An actuator closes a grapple jaw through a rod eye, 21 mm wide, on a 16 mm pin. Two of these webs, one on each side of the eye, pass its force to a 50 mm aluminium tube of the jaw; the tube's axis is 165.6 mm from the pin's and parallel to it. The actuator pushes or pulls with up to 14 kN on the pair, at 1° to 18° from the line between the two axes as the jaw swings. A cover plate passes 36 mm from the tube's axis. The jaw is a weldment that works in sea water. 48 webs are needed a year.

Each web takes 7 kN, mostly along its length, so a flat link is enough: 10 mm 6061-T6 plate, laser-cut and welded round the tube.

At the pin the head has a radius of 18 mm. The 20 mm of width left beside the hole sees 7,000 / 200 = 35 MPa. At 18° the force also has a side component of 2.2 kN, which bends the web most where it meets the tube. There it is 62 mm wide and sees about 48 MPa of bending and 11 MPa of direct stress, bearable beside a weld. Hence the outline widens from head to foot along two tangents. The foot's 33 mm radius stays 3 mm clear of the cover.

The tube's hole has 0.4 mm of play for assembly. The pin's hole is reamed after welding, so that it lines up with its neighbours.

CAD program (build123d, mm):

```python
"""Rod web. The origin lies on the axis of the jaw's hinge, outside the web: the pin's hole is at (300, -198), the tube's at (390, -337)."""

from math import acos, atan2, cos, degrees, hypot, radians, sin
from build123d import *

UP, DOWN = (0, 0, 1), (0, 0, -1)
HINGE = (200, 950)
PLATE_T = 10
TUBE_D = 50
THREAD_ON = 0.4
TUBES = [(338, 866), (590, 613), (636, 355)]
ROD_PIN = (500, 752)
PIN_D = 16
WEB_HEAD = 18
WEB_FOOT = 33


def polar(r, angle):
    return r * cos(radians(angle)), r * sin(radians(angle))


def along(at, z_dir, x_dir=None):
    return Location(Plane(origin=at, x_dir=x_dir, z_dir=z_dir))


def outline(points, plane=Plane.XY):
    """A closed sketch through points; a third number rounds that corner."""
    with BuildSketch() as sketch:
        Polygon(*[p[:2] for p in points], align=None)
        for x, y, radius in (p for p in points if len(p) == 3):
            fillet(sketch.vertices().sort_by_distance((x, y, 0))[0], radius)
    return plane * sketch.sketch


def half_section(points):
    """The section of a turned piece, as (radius, z)."""
    return outline(points, Plane.XZ)


def lozenge(a, radius_a, b, radius_b):
    """Two circles and their common tangents."""
    toward, turn = degrees(atan2(b[1] - a[1], b[0] - a[0])), degrees(acos((radius_a - radius_b) / hypot(b[0] - a[0], b[1] - a[1])))
    on = lambda centre, radius, angle: Vector(centre) + Vector(polar(radius, toward + angle))
    with BuildSketch() as sketch:
        with BuildLine():
            first = ThreePointArc(on(a, radius_a, turn), on(a, radius_a, 180), on(a, radius_a, -turn))
            second = ThreePointArc(on(b, radius_b, -turn), on(b, radius_b, 0), on(b, radius_b, turn))
            Line(first @ 1, second @ 0)
            Line(second @ 1, first @ 0)
        make_face()
    return sketch.sketch


def plain(at, way, d, depth, **more):
    return {"at": tuple(at), "along": tuple(way), "d": d, "depth": depth, **more}


def drill(holes):
    """Cuts a table of holes into the piece in hand; depth is that of the drill's point."""
    for h in holes:
        r, depth = h.get("ream", h["d"]) / 2, h["depth"]
        side = [(r, -1)]
        if "tap" in h:
            side = [(h["tap"] / 2, -1), (h["tap"] / 2, h["tap_depth"]), (r, h["tap_depth"])]
        if "countersink" in h:
            side = [(h["countersink"] / 2, -1), (h["countersink"] / 2, 0), (side[0][0], h["countersink"] / 2 - side[0][0]), *side[1:]]
        if "counterbore" in h:
            side = [(h["counterbore"][0] / 2, -1), (h["counterbore"][0] / 2, h["counterbore"][1]), (r, h["counterbore"][1])]
        place = along(h["at"], h["along"])
        revolve(place * half_section([(0, -1), *side, (r, depth - 0.6 * r), (0, depth)]), Axis(h["at"], h["along"]), mode=Mode.SUBTRACT)


def from_hinge(points, *radius):
    return [(y - HINGE[0], z - HINGE[1], *radius) for y, z in points]


ROD_PIN_HOLE = [plain((*from_hinge([ROD_PIN])[0], PLATE_T), DOWN, PIN_D - 0.3, PLATE_T + 9, ream=PIN_D)]

head, foot = from_hinge([ROD_PIN, TUBES[1]])
with BuildPart() as web:
    with BuildSketch():
        add(lozenge(foot, WEB_FOOT, head, WEB_HEAD))
        with Locations(foot):
            Circle((TUBE_D + THREAD_ON) / 2, mode=Mode.SUBTRACT)
    extrude(amount=PLATE_T, dir=UP)
    drill(ROD_PIN_HOLE)

result = web.part
```
